A robot's tool shaft hangs in a pair of ball bearings by a locknut on its upper end, and this part goes between the nut and the upper bearing's inner ring. The shaft is 20 mm in diameter there, and the inner ring about 25.4 mm outside. A fixed retainer plate, 4 mm thick with a 31 mm hole, lies on the bearing's outer ring; the nut is 32 mm across and must turn clear above it, where a spanner can reach its slots. The shaft may pull down with up to 2,400 N. 600 are needed a year.

The nut is wider than the retainer's hole, so without a spacer it would land on a plate that stands still while the shaft turns. A length of 5 mm puts it 1 mm above the 4 mm plate, with its slots free.

The outside is 25 mm. It bears on the inner ring alone and leaves 3 mm to the retainer's hole. The bore is 20.2 mm, which slides over the shaft and its thread.

Strength isn't the issue: 2,400 N on 170 mm² is 14 MPa. What counts is that both faces are parallel, or the nut would bend the shaft in its bearings. So the spacer is turned from C45 bar, drilled and parted off, and its second face is turned parallel to the first. Blackening protects it and adds next to no thickness.

CAD program (build123d, mm):

```python
"""Quill spacer."""

from build123d import *

QUILL_SPACER = (25, 20.2, 5)  # lifts the quill's locknut out of the retainer, so a spanner gets at it
CUT = Mode.SUBTRACT
STANDING = (Align.CENTER, Align.CENTER, Align.MIN)


def up(z, spots):
    return [Pos(x, y, z) for x, y in spots]


def disc(d, z0, z1, spots=((0, 0),), mode=Mode.ADD):
    with Locations(up(z0, spots)):
        Cylinder(d / 2, z1 - z0, align=STANDING, mode=mode)


def tube(d, bore_d, h):
    with BuildPart() as piece:
        disc(d, 0, h)
        disc(bore_d, 0, h, mode=CUT)
    return piece.part


result = tube(*QUILL_SPACER)
```
